Behind a tile saw's blade, something must keep the cut from closing and hold up the hood that covers the blade. This part does both, passing through the cut itself.

Datum: blade's plane, table top, and x backwards from the shaft, whose axis lies 56 mm below the top. The blade has a 90 mm radius, a 1.4 mm core and a 2.2 mm rim; the part should follow within 10 mm of it. The table's slot ends at x = 102. Below, a steel bracket has its top face 22 mm under the table top, with M4 threads 18 mm behind the blade's plane at x = 68 and 93. Between blade and threads, 10 to 11.2 mm behind that plane, stands a splash plate, open from x = 85 backwards to let the part through. The hood turns on an M5 screw, whose height the user sets anywhere from 10 to 53 mm; its nose reaches 241 mm forward, and knocks on it must not leave a bend. A slot in its roof, 3 mm wide and running back from 66 mm ahead of the screw, lets the part through. Wet, gritty work; 20,000 a year.

Thickness comes first: 1.5 mm lies between core and rim and leaves 0.35 mm a side in the cut. So thin a strip bends under knocks on the hood, and should spring back, so it is stainless 420, blanked and folded soft, then hardened to 50 HRC.

The upright is 20 mm wide, with its front edge at x = 79, about 4 mm behind the rim at the closest. Below the table it narrows to 12 mm; kept at full width, it would run into the blade 13 mm down.

Above the table a straight front edge misses the 10 mm: the blade curves away, so the gap passes 10 mm only 5 mm above the table and is 20 mm at 20 mm up. So the space under the fin is filled with plate down to an arc of 97 mm radius about the shaft, which holds the gap at 7 mm. The plate ends below the fin's tip, 56 mm ahead of the upright's middle, so with the hood low it still passes the slot in the roof, which reaches 66 mm ahead.

An upright slot guides the hood's screw up to 32 mm. From there a fin carries the slot on at 30 degrees over the blade, 52 mm long, so the screw reaches 32 + 26 = 58 mm while the metal stays over the blade. With the hood at its lowest, the fin stands about 30 mm out of the slot in its roof.

At the bottom a folded shoe lies on the bracket. Its two screws are 25 mm apart, to resist twisting, and sit in slots with 2 mm of travel that set the knife in line with the blade.

The model, in CadQuery:

```python
"""Riving knife. Thicker than the blade's core, thinner than its rim. The hood's screw runs in its slot; those in its shoe set it in line.
Above the table its front edge follows the blade.
x = 0 is the middle of the upright, 89 mm behind the shaft; y = 0 is the blade's plane and z = 0 the table top."""

from math import cos, radians, sin
import cadquery as cq

CLEAR = {4: 4.5, 5: 5.5, 6: 6.6}  # ISO 273 clearance holes
KNIFE_T = 1.5
KNIFE_W = 20
KNIFE_SLOT_Z = 2.5
KNIFE_SLOT_W = 6.5
FIN_L, FIN_W, FIN_ANGLE = 52, 16, 30  # the knife and its slot go on over the blade, through the slot in the hood's roof
FIN_WAY = cq.Vector(-cos(radians(FIN_ANGLE)), sin(radians(FIN_ANGLE)))
SHOE_Z, SHOE_X, SHOE_Y, NECK_X = -22, -28, (12.5, 23.5), -2  # the knife's bent shoe
SHOE_SCREWS, SHOE_TRAVEL = [(x, sum(SHOE_Y) / 2) for x in (-21, 4)], 2
HOOD_Z = 32
SHAFT_X, SHAFT_Z = -89, -56
EDGE_R = 97  # the blade's radius of 90 and a gap of 7


def front_edge(x):
    """Point at x on the arc about the shaft that the front edge follows above the table."""
    return x, SHAFT_Z + (EDGE_R ** 2 - (x - SHAFT_X) ** 2) ** 0.5


def folded(t, r):
    """Section of sheet t thick, folded square from the knife into its shoe, with inside radius r."""
    return (
        cq.Workplane("YZ")
        .moveTo(-t / 2, HOOD_Z + FIN_L)
        .lineTo(-t / 2, SHOE_Z + r + t)
        .tangentArcPoint((r + t, -r - t))
        .lineTo(SHOE_Y[1], SHOE_Z)
        .lineTo(SHOE_Y[1], SHOE_Z + t)
        .lineTo(t / 2 + r, SHOE_Z + t)
        .tangentArcPoint((-r, r))
        .lineTo(t / 2, HOOD_Z + FIN_L)
        .close()
    )


t, half, pivot = KNIFE_T, KNIFE_W / 2, cq.Vector(0, HOOD_Z)
across, tip = cq.Vector(FIN_WAY.y, -FIN_WAY.x) * (FIN_W / 2), pivot + FIN_WAY * (FIN_L + FIN_W / 2)
knee = (FIN_W / 2 - half * FIN_WAY.y) / -FIN_WAY.x
fin_mid = pivot + FIN_WAY * (FIN_L / 2)
front_x = (tip - across).x  # the plate under the fin ends below its tip

outline = (
    cq.Workplane("XZ")
    .polyline([
        (NECK_X, SHOE_Z), (half, SHOE_Z), (half, HOOD_Z + knee),
        (tip + across).toTuple()[:2], (tip - across).toTuple()[:2], front_edge(front_x),
    ])
    .threePointArc(front_edge((front_x - half) / 2), front_edge(-half))
    .lineTo(-half, -5)
    .lineTo(NECK_X, SHOE_Z + 7)
    .close()
    .extrude(SHOE_Y[1], both=True)
    .edges("|Y and (not <Z)")
    .fillet(6)
)
knife_slot = (
    cq.Workplane("XZ")
    .center(0, (HOOD_Z + KNIFE_SLOT_Z) / 2)
    .slot2D(HOOD_Z - KNIFE_SLOT_Z + KNIFE_SLOT_W, KNIFE_SLOT_W, 90)
    .extrude(SHOE_Y[1], both=True)
)
fin_slot = (
    cq.Workplane("XZ")
    .center(fin_mid.x, fin_mid.y)
    .slot2D(FIN_L + CLEAR[5], CLEAR[5], 180 - FIN_ANGLE)
    .extrude(SHOE_Y[1], both=True)
)
shoe = cq.Workplane("XY", origin=(SHOE_X, SHOE_Y[0], SHOE_Z)).box(
    NECK_X - SHOE_X, SHOE_Y[1] - SHOE_Y[0], t, centered=False
)
shoe_slots = (
    cq.Workplane("XY", origin=(0, 0, SHOE_Z))
    .pushPoints(SHOE_SCREWS)
    .slot2D(SHOE_TRAVEL + CLEAR[4], CLEAR[4], 90)
    .extrude(t)
)

knife = (
    folded(t, 2.5)
    .extrude(2 * FIN_L, both=True)
    .intersect(outline.cut(knife_slot).cut(fin_slot))
    .union(shoe)
)
knife = (
    knife.edges("|Z")
    .edges(cq.selectors.BoxSelector(
        (SHOE_X - 1, SHOE_Y[0] - 0.5, SHOE_Z - 1), (half + 1, SHOE_Y[1] + 1, SHOE_Z + t + 1)
    ))
    .fillet(1)
    .cut(shoe_slots)
)

result = knife
```
